Operators watch the grinding through a round opening, 92 mm across, in a machine's steel hood. The pane lies against a flat rubber gasket on the inside. About the opening's centre, three M4 screws and one 8 mm hollow bolt stand at quarter turns on a 113 mm circle and clamp it. A rubber wiper sweeps its inner face. It meets water and abrasive, and must stop a 2 g wheel segment flying at 21 m/s. Each of the 40 machines a year has one.

A segment carries 0.5 x 0.002 x 21² = 0.44 J. Polycarbonate takes such a blow without shattering, while glass could add splinters of its own. The pane is 5 mm thick and 130 mm across, so it overlaps the opening by 19 mm all round. A fragment from inside presses it onto that seat and does not load the screws.

Three 5 mm holes give the M4 screws 0.5 mm of play on each side, and a 9 mm hole does the same for the hollow bolt. The plastic can then grow and shrink without pulling at the holes. At the large hole 4 mm of material remains to the edge.

It is routed from sheet with the protective film still on. Slurry under the wiper will scratch it in time, so it is made as a flat, cheap piece to replace.

The model, in CadQuery:

```python
"""Window. Lies inside the hood, so that a fragment of the wheel presses it onto its seat."""

import cadquery as cq

PORT_OD = 130
PORT_PCD = 113
WINDOW_T = 5
WINDOW_HOLE = 5
WINDOW_BUSH_HOLE = 9

PORT_PIVOT, *PORT_BOLTS = [
    (PORT_PCD / 2, 0),
    (0, PORT_PCD / 2),
    (-PORT_PCD / 2, 0),
    (0, -PORT_PCD / 2),
]

window = (
    cq.Workplane("XY")
    .circle(PORT_OD / 2)
    .extrude(WINDOW_T)
    .pushPoints(PORT_BOLTS)
    .circle(WINDOW_HOLE / 2)
    .cutThruAll()
    .pushPoints([PORT_PIVOT])
    .circle(WINDOW_BUSH_HOLE / 2)
    .cutThruAll()
)

result = window
```
